Design one door of a pair for a switchgear cabinet; the same part should serve left and right. Datum: pivot axis, front face, mid-height.

- Pivots: 8 mm shoulders from above and below, 10 mm behind the face. A 3 mm stiffener welded inside backs them.
- Post: 16 mm beyond the pivot. Sill and lintel: 211 mm from mid-height. Other door's edge: 245 mm away.
- Seals: foam, 11 to 20 mm behind the face, in gaps of 3 mm round the doorway and 2 mm between doors. They need an unbroken edge to close on, corners included. Round the doorway the foam is a wedge, 1 mm thick at its front and 4.5 mm at its back.
- Recessed pull: body 35.6 × 89.6 mm, centre 192 mm from the pivot, M3 screws 100 mm apart, upright.
- Interlock magnet: under the top edge, two M3 studs at 141.5 and 176.5 mm, 12 mm back.

A 39 N magnetic catch holds it shut. Opened by hand, indoors; 100 a year.

The gaps set the door at 256 × 416 mm. It is a tray of 1.5 mm DC01, laser cut and folded, since the load is only a hand's pull against a 39 N catch.

Its four lips are 20 mm deep, to cover the full width of the foam. An ordinary relieved corner would leave a hole in the seal line. Here the lips run on to within 0.2 mm of each other, and the corners are welded up and ground.

The fold also lets the door swing. A sharp front corner would lie 16.4 mm from the pivot and strike the post at 16 mm. With the bend's 3 mm outer radius it passes at 15.2 mm.

Pivot holes of 8.3 mm and stud holes of 3 mm go through both the top and the bottom lip, and the pull is at mid-height. Turned over, the same part is the other door. But on each door the magnet uses only the two stud holes in the upper lip. The two in the lower lip lie 10.5 to 13.5 mm behind the face, and the foam touches the lip only from 16 mm on, so left empty they would let dust in past the seal. Two more M3 studs are therefore pressed into them, flush from outside like the magnet's. They carry nothing and only close the holes.

The pull's cut-out is 36 × 90 mm. Its front rim is broken by 0.3 mm, because fingers pass it.

CAD program (FreeCAD, mm):

```python
"""Door. The left door is the right one turned over, so both lips have the same holes.

The origin is the middle of the front face, with y up and z to the front; the right door's pivot axis is at x = 115, z = -10.
"""

import FreeCAD as App
import Part
from FreeCAD import Vector

UP = Vector(0, 0, 1)
REAR = Vector(0, 1, 0)
SIDES = (1, -1)  # right, then left
CLEAR = {3: 3.4, 4: 4.5, 5: 5.5, 6: 6.6, 8: 9, 10: 11, 12: 13.5}
SHEET = 1.5
CUT_R = 1
BRUSHED = 0.3  # laser-cut edges that a hand meets are broken by this much
CAB_W = 600
TUBE = 40
OPENING_W = CAB_W - 2 * TUBE
OPENING_H = 422
DOOR_GAP, DOOR_SPLIT, DOOR_T = 3, 2, 20
DOOR_W, DOOR_H = (OPENING_W - DOOR_SPLIT) / 2 - DOOR_GAP, OPENING_H - 2 * DOOR_GAP
DOOR_X = (DOOR_W + DOOR_SPLIT) / 2
PIVOT_X = 244
PIVOT_IN = 10
CORNER_GAP = 0.2  # between the door's lips
PIVOT_HOLE = 8.3
PULL_X = 52
PULL_W = 36
PULL_H = 90
PULL_HOLES = 100
DOOR_SWITCH_X = 85
CATCH_IN = 28
CATCH_HOLES = 35
CATCH_W = 14
INTERLOCK_GAP = 2
INTERLOCK_IN = CATCH_IN - CATCH_W - INTERLOCK_GAP

CATCH_EARS = [Vector(s * CATCH_HOLES / 2, 0, 0) for s in SIDES]
PULL_EARS = [Vector(PULL_X - DOOR_X, s * PULL_HOLES / 2, 0) for s in SIDES]
DOOR_PIVOT_HOLES = [Vector(PIVOT_X - DOOR_X, DOOR_H / 2, -PIVOT_IN)]
INTERLOCK_HOLES = [Vector(DOOR_SWITCH_X - DOOR_X + p.x, DOOR_H / 2, -INTERLOCK_IN) for p in CATCH_EARS]


def block(xs, ys, zs):
    spans = (xs, ys, zs)
    return Part.makeBox(*[abs(b - a) for a, b in spans], Vector(*[min(span) for span in spans]))


def about(size, middle=0):
    return (middle - size / 2, middle + size / 2)


def relief_depth(t):
    """A relief runs just past the bend."""
    return 2 * t + 1


def drill(shape, points, normal, d, depth):
    """Holes into the face that has this normal."""
    return shape.cut([Part.makeCylinder(d / 2, depth, p, normal * -1) for p in points])


def rounded(w, h, r, u, v, zs):
    """A block with its upright edges rounded."""
    body = block(about(w, u), about(h, v), zs)
    middle = sum(zs) / 2
    return body.makeFillet(r, [e for e in body.Edges if abs(e.CenterOfMass.z - middle) < 1e-4])


def bent(w, length, lip, top, r):
    """A block along y with its two long top edges rounded."""
    body = block(about(w), about(length), (top - lip, top))
    edges = [
        e for e in body.Edges
        if e.CenterOfMass.z > top - 1e-4 and abs(e.CenterOfMass.x) > w / 2 - 1e-4
    ]
    return body.makeFillet(r, edges)


def folded(w, length, lip, t=SHEET):
    """A sheet along y with two lips bent down. Inside radius t."""
    return bent(w, length, lip, 0, 2 * t).cut(bent(w - 2 * t, length, lip, -t, t))


def tray(w, h, lip):
    """A sheet with its face on z = 0 and four lips folded down, w by h over their edges; the corners are relieved."""
    relief = 4 * SHEET + 1
    sides = folded(w, h - relief, lip)
    ends = folded(h, w - relief, lip).rotated(Vector(0, 0, 0), UP, 90)
    return sides.fuse(ends).removeSplitter()


x, y, ears = DOOR_W / 2, DOOR_H / 2, (-DOOR_T, -relief_depth(SHEET))
part = tray(DOOR_W, DOOR_H, DOOR_T)

# the lips run on and close the corners for the seals; the reliefs are then welded up and ground
lips = []
for s in SIDES:
    lips.append(block((s * (x - SHEET), s * x), about(DOOR_H), ears))
    lips.append(block(about(DOOR_W - 2 * (SHEET + CORNER_GAP)), (s * (y - SHEET), s * y), ears))
part = part.multiFuse(lips).removeSplitter()

pull = PULL_X - DOOR_X
part = part.cut(rounded(PULL_W, PULL_H, CUT_R, pull, 0, (-SHEET, 0)))

# the fingers pass this rim on their way into the pull
rim = [
    e for e in part.Edges
    if abs(e.CenterOfMass.z) < 1e-4
    and abs(e.CenterOfMass.x - pull) < PULL_W / 2 + 0.01
    and abs(e.CenterOfMass.y) < PULL_H / 2 + 0.01
]
part = part.makeChamfer(BRUSHED, rim)

part = drill(part, PULL_EARS, UP, CLEAR[3], SHEET)
part = drill(part, DOOR_PIVOT_HOLES, REAR, PIVOT_HOLE, DOOR_H)
part = drill(part, INTERLOCK_HOLES, REAR, 3, DOOR_H)  # all four take studs; the lower lip's two only close their holes

result = part
Part.show(result)
```
